- Window at the nose or tail of a toy drone. It spreads the light of two white LEDs into one bar and lets 940 nm infrared through to a receiver.
- Datum: centre of the opening, on the outer face.
- Opening: 23.2 mm between its pointed ends, 3.56 mm high; each point is 2 mm long. An upper and a lower shell form half each and close over the part.
- The outer face curves in plan: radius 80 mm in the middle, falling back 1.0 mm at 14.6 mm to each side.
- The shells' inner face lies up to 1.2 mm behind the outer one. Support ribs stand 11.7 mm to each side, about 2.4 mm behind the outer face. They belong to the lower shell, are of polypropylene, 0.8 mm wide, and end 0.3 mm below the middle of the opening.
- LEDs and receiver sit on a board 7.6 mm behind.
- Load: knocks from furniture corners at 1 m/s; the drone weighs 56 g.
- Quantity: 200,000 a year.

It has to pass light and take knocks, so I choose a diffusing polycarbonate, injection moulded.

The shells close over the part, so it needs no screw or glue. A flange at least 0.6 mm wide runs all round behind the opening. It starts 1.25 mm behind the outer face, just clear of the shells' inner side, and ends at 2.25 mm, just ahead of the ribs. The bar can then not come out.

The ribs have to keep it from being knocked in, so the flange's ends are square, 4.6 mm high out to 12.4 mm on each side of the middle. If the flange ran to a point like the opening, each rib would back only about 0.25 mm² of it. The drone carries 0.028 J at 1 m/s; if it stops within 1 mm, that is 28 N, or 56 MPa on the two ribs, and polypropylene yields at about 30 MPa.

Square ends alone are not enough. The ribs end 0.3 mm below the middle and nothing backs the upper half, so a knock there would still tip the bar in. I ask the lower shell's designer to raise the ribs by 2.6 mm, to 2.3 mm above the middle. Each rib then backs 0.8 x 4.6 mm, and the pressure falls to 4 MPa; a knock on the upper edge of the bar's face, 1.7 mm above the middle, gives 19 MPa at the ribs' upper ends. Until the ribs are raised, the bar doesn't meet the brief's load.

The visible face is 23 x 3.4 mm, which leaves 0.08 mm a side in the opening. It follows the nose's curve, nearly flush with the shells. The back follows the same curve, so the bar is equally thick along its length and spreads the light evenly.

The part in CadQuery (millimetres):

```python
"""Light bar, placed as in the drone: z is up and the outer face looks to -y. The brief's datum lies at (0, -45.98, 31.5)."""

from math import atan2, cos, sin, tan
import cadquery as cq

SPLIT = 31.5  # height at which the upper and lower shells meet
NOSE_X, NOSE_Y, NOSE_TIP, NOSE_R = 14.6, 45, 46.3, 80
BAR_W, BAR_H, BAR_POINT = 23, 3.4, 2
BAR_FACE, BAR_SHOULDER, BAR_BACK, BAR_FLANGE = 0.1, 1.25, 2.25, 0.6  # three depths behind the nose's outer face, and the flange's width above and below
FLANGE_X = 12.4  # the flange's square ends, just past the lower shell's ribs


def behind_nose(depth):
    """All that lies more than depth behind the nose's curved face."""
    slope = atan2(NOSE_TIP - NOSE_Y, NOSE_X)
    radius = NOSE_R - depth
    centre_y = -NOSE_TIP + NOSE_R / cos(slope)
    arc_x, arc_y = radius * sin(slope), centre_y - radius * cos(slope)
    side_y = centre_y - radius / cos(slope) + NOSE_X * tan(slope)
    return (
        cq.Workplane("XY", origin=(0, 0, SPLIT))
        .moveTo(-NOSE_X, side_y)
        .lineTo(-arc_x, arc_y)
        .threePointArc((0, centre_y - radius), (arc_x, arc_y))
        .lineTo(NOSE_X, side_y)
        .lineTo(NOSE_X, 0)
        .lineTo(-NOSE_X, 0)
        .close()
        .extrude(20, both=True)
    )


def make_light_bar():
    front = cq.Workplane("XZ", origin=(0, -NOSE_Y + 4, SPLIT))
    length = NOSE_TIP + 1 - NOSE_Y + 4

    # The flange stays at full height where the ribs back it.
    flange = front.rect(2 * FLANGE_X, BAR_H + 2 * BAR_FLANGE).extrude(length)

    # The light bar's pointed face (x, z).
    tip, flat, half = BAR_W / 2, BAR_W / 2 - BAR_POINT, BAR_H / 2
    bar = (
        front.polyline([(flat, -half), (tip, 0), (flat, half), (-flat, half), (-tip, 0), (-flat, -half)])
        .close()
        .extrude(length)
    )

    return (
        flange.intersect(behind_nose(BAR_SHOULDER))
        .union(bar.intersect(behind_nose(BAR_FACE)))
        .cut(behind_nose(BAR_BACK))
    )


result = make_light_bar()
```
